An adjustable hand rest hangs on a 10 mm stainless rod that slides by 36 mm and turns by 60° in a fixed pillar. This part guides the rod at the pillar's top and houses its clamp. The pillar is 25 mm in diameter, with an M16 × 1 thread 18.5 mm deep. The clamp is a slit cone 8 mm long: a straight band of 15 mm diameter takes up the upper 0.6 mm, and below it the clamp tapers by 12° a side to 11.9 mm. A hand knob with an M20 × 1 internal thread presses it down; the knob's lower face stays 0.6 mm above the pillar, and its pressing ledge stands 9.2 mm above it when the clamp bites. A hand of 50 N at the rest's tip bends the rod with 11 N m. The maker needs 60 a year.

Steel slides here under side load and without oil, so the socket is of brass, turned in two chuckings. Free-cutting C360 also gives clean fine threads.

The lower part screws 18 mm deep into the pillar until its shoulder seats. It goes in with thread-locking adhesive, so that slackening the knob doesn't unscrew it. A 10.1 mm bore runs through it and guides the rod. The upper part carries the knob's M20 × 1 thread and opens into a cone of 12° a side, matched to the clamp.

The socket ends 8.2 mm above the pillar. The clamp therefore stands 1 mm proud, and the knob presses on it alone. Another 1 mm below the clamp lets it sink as it bites.

The weakest section is at the upper edge of the thread's run-out groove. The groove is 14.4 mm outside, and the cone's floor, 11.43 mm wide, lies only 0.2 mm above that edge. The full 11 N m on this ring give 11,000 / 177 = 62 MPa, which brass bears safely.

The model, in FreeCAD:

```python
"""Rod socket."""

import math
import FreeCAD as App
import Part
from FreeCAD import Vector

SOCKET_L = 18
ROD_D = 10
SOCKET_H = 8.2
COLLET_D = 15
COLLET_L = 8
COLLET_LAND = 0.6
COLLET_TAPER = 12
COLLET_TOP = SOCKET_H + 1


def turned(*points):
    """Revolves an outline of (diameter, z) about z; a point's third number chamfers that corner."""
    plain = [Vector(p[0] / 2, 0, p[1]) for p in points]
    edge = []
    for k, p in enumerate(points):
        if len(p) > 2:
            for q in (plain[k - 1], plain[(k + 1) % len(plain)]):
                edge.append(plain[k] + (q - plain[k]).normalize() * p[2])
        else:
            edge.append(plain[k])
    face = Part.Face(Part.makePolygon(edge + [edge[0]]))
    return face.revolve(Vector(0, 0, 0), Vector(0, 0, 1), 360)


def collet_d(z):
    return COLLET_D - 2 * (COLLET_TOP - COLLET_LAND - z) * math.tan(math.radians(COLLET_TAPER))


floor = COLLET_TOP - COLLET_L - 1
socket = turned(
    (ROD_D + 0.1, -SOCKET_L),
    (16, -SOCKET_L, 0.7),
    (16, -1.5),
    (14.4, -1.5),
    (14.4, 0),
    (20, 0),
    (20, SOCKET_H, 0.7),
    (collet_d(SOCKET_H), SOCKET_H),
    (collet_d(floor), floor),
    (ROD_D + 0.1, floor),
)

result = socket
Part.show(result)
```
